- Closes the rear of a compressor's crankcase, carries the rear main bush and lets in the oil.
- Datum: the crankcase's joint face on the shaft axis; depths run into the case; mm.
- Case: a 96 bore, 13 deep, with a 1 mm lead-in; a face about 106 square; M8 threads at (±41, ±41).
- Bush: 44.06 outside, pressed in from the case side. Its collar, 3 thick and 49 across, must have its free face at depth 28. The bush ends at depth 3.
- The shaft's end, 38 across, also lies at depth 3. Oil must fill a room behind it.
- Oil line: M12 × 1.5, 4 bar, from the side.
- Radial load from the bush: up to 7.9 kN. Hot oil inside, road spray outside.
- 20,000 a year.

At this number a die casting in A380 pays: ribs, pockets and the oil boss come out of the die, and only the seats, holes and thread are machined. Spigot, joint face and bush seat are turned in one chucking, so the bush runs true to the case.

The spigot is 95.95 across and 11 long. Its plain length, without groove and chamfers, is about 5.7, so 7.9 kN presses on it with 14 MPa. A groove 92 across takes an O-ring of 2.5 cord, squeezed to 2.0. The hub reaches 25 into the case, where the bush's collar rests on it. Six ribs tie hub to spigot, and the pockets between them keep the walls even.

The plate is 7 thick with four 9 mm bolt holes. The oil thread lies in a boss behind the plate. From it a 4.8 drilling slants 15° into the room behind the shaft.

The model, in CadQuery:

```python
"""End cover.

The origin lies on the shaft axis, 108 inside the joint face, and x runs out of the case:
a depth from the joint face is 108 - x.
"""

from math import cos, radians, sin, tan
import cadquery as cq

UP = (0, 0, 1)
FAR = (0, 1, 0)
PLAY = 0.05
M8_CLEAR = 9
THRUST_X = 80
BUSH_D = 44
BUSH_L = 25
COLLAR_T = 3
SEAT_X = THRUST_X + COLLAR_T
REAR_X = 108
SPIGOT_D = 96
SPIGOT_L = 11
SQUARE = (53, 52)
COVER_BOLTS = [(y, z) for y in (-41, 41) for z in (-41, 41)]
COVER_T, COVER_SEAL_X, COVER_SEAL_W, COVER_SEAL_D = 7, 101, 3.3, 92
OIL_AT, OIL_PORT = (116, -54, 0), (12, 1.5, 12, 14.5)  # M12 x 1.5 oil port
OIL_FEED = (4.8, 42)
FEED_AT = (OIL_AT[0] + 2, OIL_AT[1], OIL_AT[2])
FEED_WAY = (-sin(radians(15)), cos(radians(15)), 0)


def about_x(points):
    return cq.Workplane("XY").polyline(points).close().revolve(360, (0, 0, 0), (1, 0, 0))


def cover_outline():
    (y, z), crown = SQUARE, SQUARE[1] + 3
    points = [(0, -crown), (y, -z), (y, z), (0, crown), (-y, z), (-y, -z), (0, -crown)]
    return (
        cq.Sketch()
        .polygon(points)
        .vertices("<Y or >Y")
        .fillet(200)
        .reset()
        .vertices("<X or >X")
        .fillet(11)
        .reset()
    )


back, nose, r = REAR_X + COVER_T, REAR_X - SPIGOT_L, (SPIGOT_D - PLAY) / 2

cover = (
    cq.Workplane("YZ", origin=(REAR_X - 1, 0, 0))
    .placeSketch(cover_outline())
    .extrude(COVER_T + 1, taper=3)
    .faces(">X")
    .edges()
    .fillet(1.5)
)

# A round-topped pad whose flanks have draft.
port = cq.Plane(origin=(0, OIL_AT[1], 0), xDir=UP, normal=FAR)
pad_r, lean, foot, centre = 9, radians(3), REAR_X - 1, OIL_AT[0]
half = pad_r / cos(lean) + (centre - foot) * tan(lean)
shoulder = (pad_r * cos(lean), centre + pad_r * sin(lean))
boss = (
    cq.Workplane(port)
    .moveTo(-half, foot)
    .lineTo(half, foot)
    .lineTo(*shoulder)
    .threePointArc((0, centre + pad_r), (-shoulder[0], shoulder[1]))
    .close()
    .extrude(26)
)
boss_end = (
    cq.Workplane("XY", origin=(back, OIL_AT[1], 0))
    .polyline([(0, 26), (3.5, 18), (12, 16), (12, 26)])
    .close()
    .extrude(20, both=True)
)
cover = cover.union(boss).cut(boss_end)
cover = cover.cut(cq.Workplane("YZ", origin=(REAR_X, 0, 0)).rect(120, 120).extrude(-10))

# hub and spigot, with the nose chamfer and the seal groove
seal_end = COVER_SEAL_X + COVER_SEAL_W
cover = cover.union(
    about_x(
        [
            (SEAT_X, 0),
            (SEAT_X, 26),
            (nose, 26.3),
            (nose, r - 1),
            (nose + 1, r),
            (COVER_SEAL_X, r),
            (COVER_SEAL_X, COVER_SEAL_D / 2),
            (seal_end, COVER_SEAL_D / 2),
            (seal_end, r),
            (REAR_X, r),
            (REAR_X, 0),
        ]
    )
)

# pockets between six ribs
pocket_outline = (
    cq.Sketch()
    .circle(42.5)
    .circle(26.5, mode="s")
    .rect(100, 3, mode="s")
    .rect(100, 3, angle=60, mode="s")
    .rect(100, 3, angle=120, mode="s")
    .push([(-25, 0)])
    .rect(50, 6.6, mode="s")
    .reset()
    .vertices()
    .fillet(2.5)
    .reset()
)
pockets = (
    cq.Workplane("YZ", origin=(nose - 1, 0, 0))
    .placeSketch(pocket_outline)
    .extrude(SPIGOT_L + 4, taper=2)
    .faces(">X")
    .edges()
    .fillet(1)
)
cover = cover.cut(pockets)

# cored bore and bush seat
core = about_x([(SEAT_X, 0), (SEAT_X, BUSH_D / 2 - 0.4), (back - 4, BUSH_D / 2 - 1), (back - 4, 0)])
cover = cover.cut(core.edges(">X").fillet(1.5))
cover = cover.cut(
    cq.Workplane("YZ", origin=(SEAT_X, 0, 0)).circle(BUSH_D / 2).extrude(BUSH_L - COLLAR_T + 1)
)

# cover bolts
cover = cover.cut(
    cq.Workplane("YZ", origin=(REAR_X, 0, 0))
    .pushPoints(COVER_BOLTS)
    .circle(M8_CLEAR / 2)
    .extrude(COVER_T)
)

# oil port and feed
d, pitch, depth, drilled = OIL_PORT
oil = cq.Plane(origin=OIL_AT, xDir=UP, normal=FAR)
feed = cq.Plane(origin=FEED_AT, xDir=UP, normal=FEED_WAY)
cover = (
    cover.cut(cq.Workplane(oil).circle(d / 2).extrude(depth))
    .cut(cq.Workplane(oil).circle((d - pitch) / 2).extrude(drilled))
    .cut(cq.Workplane(feed).circle(OIL_FEED[0] / 2).extrude(OIL_FEED[1]))
)

result = cover
```
